Needed: the front end of a 10 bar air cylinder, which also mounts it. 10,000 a year.

From the mounting shoulder, plus toward the tube:
- Bracket: 5 mm plate, hole 22.1 to 22.5; nut M22x1.5; nose 22 long.
- Tube: bore 25 H9, end at +15, rolled into this cover for keeps. O-ring 22x1.5.
- Bumper, 22 outside, lands at +22.7; a 14.4 mm hub passes 1 mm further.
- Hexagonal rod, 11.3 over corners.
- Guide bush 15.06 h7, from -12.5 to -0.5, pressed in from the front; it must resist 0.25 N m.
- Ahead of it, replaceable from the front: seal for a 17 bore, washer 16.8 x 0.76, retaining ring for 17 x 1 with its front face at -19.8.
- G1/8 side port at +7.5, fitting seat 15.
- Blows 3 kN; test 15 bar.
- Neighbouring cylinders at 45 mm pitch; keep it light.

Nearly every feature is round about one axis, so the cover is turned from both ends, from sawn square aluminium extrusion, then anodised. The 30 mm square, with corners turned to 33.6, keeps flats 15.1 wide for the fitting's seat.

The guide's 15 mm seat and the seal's 17 mm seat are both cut from the nose, so one chucking keeps them in line. The ring groove, 17.8, leaves 1.2 mm to the thread's root. Cones of 30 degrees at the mouth and behind the groove lead the seal in.

The 13 mm rod passage leaves about 46 mm² round the hexagon for air, and the port opens straight into it. A pocket 16 wide and 2.5 deep clears the piston's hub.

On the spigot, a 23.2 mm groove with a sloping flank takes the rolled tube. The O-ring's groove, 22.6, leaves 1.2 mm for a 1.5 cord: 20% squeeze.

The model, in OpenSCAD:

```openscad
// Front cover.

$fn = 96;
eps = 0.01;

BORE = 25;
EDGE = 0.3;  // broken edges
DRILL_POINT = 118;
HEAD_AF = 30;  // square, with turned corners; a flat holds the seat of 15 that G1/8 asks
HEAD_D = 33.6;
HEAD_L = 15;
BOSS_D = 22;
BOSS_CHAMFER = 1;
PORT_D = 9.73;
PORT_CORE = 8.8;
PORT_Z = HEAD_L / 2;
PORT_MOUTH = 10.2;
DIMPLE_D = 3;
DIMPLE_DEPTH = 1;
SPIGOT_D = BORE - 0.05;
SPIGOT_L = 7.7;
SPIGOT_LEAD = 0.6;
CRIMP_D = 23.2;  // the groove that the tube is rolled into
CRIMP_L = 2.3;
CRIMP_SLOPE = 1.2;
ORING_GROOVE_D = 22.6;
ORING_GROOVE_W = 2;
ORING_LAND = 1;
POCKET_D = 16;  // room for the piston's hubs
COVER_L = HEAD_L + SPIGOT_L;
ORING_GROOVE_Z = HEAD_L + CRIMP_L + CRIMP_SLOPE + ORING_LAND;
NOSE_L = 22;
SEAL_SEAT_D = 17;
MOUTH_D = 18;
SEAL_SEAT_L = 9.5;
SEAL_LEAD_ANGLE = 30;  // the seal is led in at the mouth and again behind the ring's groove
RING_GROOVE_D = 17.8;  // DIN 472 groove for a bore of 17
RING_GROOVE_W = 1.1;
RING_LAND = 2.2;
GUIDE_SEAT_D = 15;
GUIDE_L = 12;
GUIDE_LEAD_L = 1.1;
ROD_PASSAGE_D = 13;
FRONT_POCKET_L = 2.5;
RING_Z = RING_LAND - NOSE_L;
GUIDE_Z = SEAL_SEAT_L - NOSE_L;

// A solid of revolution from [diameter, z] points.
module revolved(points) {
    rotate_extrude()
        polygon([for (p = points) [p[0] / 2, p[1]]]);
}

function point_length(d) = d / 2 / tan(DRILL_POINT / 2);

// A blind hole that goes down from z = 0.
module drilled(d, depth) {
    revolved([[0, eps], [d, eps], [d, -depth], [0, -depth - point_length(d)]]);
}

// A flat-bottomed hole that goes down from z = 0, with a mouth of 90 degrees.
module countersunk(d, mouth, depth) {
    revolved([[0, eps], [mouth, eps], [mouth, 0], [d, -(mouth - d) / 2], [d, -depth], [0, -depth]]);
}

// Cuts a groove down to diameter d.
module ring_groove(d, z, width) {
    revolved([[d, z], [HEAD_D, z], [HEAD_D, z + width], [d, z + width]]);
}

BOSS_OUTLINE = [
    [BOSS_D - 2 * BOSS_CHAMFER, -NOSE_L], [BOSS_D, -NOSE_L + BOSS_CHAMFER], [BOSS_D, 0],
    [HEAD_D - 2 * EDGE, 0], [HEAD_D, EDGE]
];

SPIGOT_OUTLINE = [
    [HEAD_D, HEAD_L - EDGE], [HEAD_D - 2 * EDGE, HEAD_L],
    [CRIMP_D, HEAD_L], [CRIMP_D, HEAD_L + CRIMP_L], [SPIGOT_D, HEAD_L + CRIMP_L + CRIMP_SLOPE],
    [SPIGOT_D, COVER_L - SPIGOT_LEAD], [SPIGOT_D - SPIGOT_LEAD, COVER_L]
];

// Boss, head with four flats, spigot, pocket, port and index dimple.
module cover_body() {
    difference() {
        intersection() {
            revolved(concat([[0, -NOSE_L]], BOSS_OUTLINE, SPIGOT_OUTLINE, [[0, COVER_L]]));
            cube([HEAD_AF, HEAD_AF, 2 * (COVER_L + NOSE_L)], center = true);
        }
        ring_groove(ORING_GROOVE_D, ORING_GROOVE_Z, ORING_GROOVE_W);
        translate([0, 0, COVER_L])
            countersunk(POCKET_D, POCKET_D + 2 * EDGE, FRONT_POCKET_L);
        translate([-HEAD_AF / 2, 0, PORT_Z])
            rotate([0, -90, 0]) {
                countersunk(PORT_D, PORT_MOUTH, HEAD_AF / 2);  // the port is tapped through
                drilled(PORT_CORE, HEAD_AF / 2);
            }
        translate([0, HEAD_AF / 2, PORT_Z])
            rotate([-90, 0, 0])
                drilled(DIMPLE_D, DIMPLE_DEPTH);
    }
}

// A cone that narrows from diameter d at z to the seal's seat.
function seal_lead(d, z) =
    [[d, z], [SEAL_SEAT_D, z + (d - SEAL_SEAT_D) / 2 / tan(SEAL_LEAD_ANGLE)]];

NOSE_BORE = concat(seal_lead(MOUTH_D, -NOSE_L), [
    [SEAL_SEAT_D, GUIDE_Z], [GUIDE_SEAT_D + 2 * EDGE, GUIDE_Z],
    [GUIDE_SEAT_D, GUIDE_Z + GUIDE_LEAD_L], [GUIDE_SEAT_D, GUIDE_Z + GUIDE_L],
    [ROD_PASSAGE_D, GUIDE_Z + GUIDE_L]
]);
GROOVE_RAMP = seal_lead(RING_GROOVE_D, RING_Z + RING_GROOVE_W);

difference() {
    cover_body();
    revolved(concat(
        [[0, -NOSE_L - eps], [MOUTH_D, -NOSE_L - eps]],
        NOSE_BORE,
        [[ROD_PASSAGE_D, COVER_L + eps], [0, COVER_L + eps]]
    ));
    revolved(concat(
        [[ROD_PASSAGE_D, RING_Z], [RING_GROOVE_D, RING_Z]],
        GROOVE_RAMP,
        [[ROD_PASSAGE_D, GROOVE_RAMP[1][1]]]
    ));
}
```
